A satellite antenna, a 25 mm ceramic patch of 16 g, needs a conducting surface beneath it, and this part provides that surface and carries the patch. From the antenna's centre, the part is held by M3 screws on a 30.5 mm square and passes a 1.1 mm lead in the middle; a round plastic cap of 59 mm inside diameter is lowered over it, with four inner bosses 7.2 mm across whose centres lie 26.3 mm out, straight ahead, behind and to both sides. Two magnetometers sit on a board 5 mm below, rain stays outside the cap, and the yearly need is 100.

The magnetometers rule out steel, which would bend the field they measure. Aluminium conducts well and is not magnetic. It is left bare, since the cap keeps it dry.

A patch antenna gains from a wide plane, so the disc nearly fills the cap: 56 mm, with 1.5 mm of air all round. The cap's bosses have to pass the disc on the way down. Four open notches of 4.2 mm radius clear them by 0.6 mm.

The patch weighs 16 g, so even at 3 g the load is only 0.5 N. Sheet of 0.61 mm is ample for that over a 30.5 mm screw square. Laser cutting gives outline, notches, the 3.4 mm screw holes and the 5 mm lead hole in one pass, without a tool.

The model, in CadQuery:

```python
"""Ground plane."""

import cadquery as cq

M3_CLEAR = 3.4
STACK_PITCH = 30.5
CAP_SCREW_R = 26.3
GROUND_D = 56
THIN_T = 0.61

plane = (
    cq.Workplane("XY")
    .circle(GROUND_D / 2)
    .extrude(THIN_T)
    .faces(">Z")
    .workplane(origin=(0, 0, 0))
    .hole(2 * 2.5)
    .rarray(STACK_PITCH, STACK_PITCH, 2, 2)
    .hole(M3_CLEAR)
    .polarArray(CAP_SCREW_R, 0, 360, 4)  # the cap's bosses pass here
    .circle(4.2)
    .cutThruAll()
)

result = plane
```
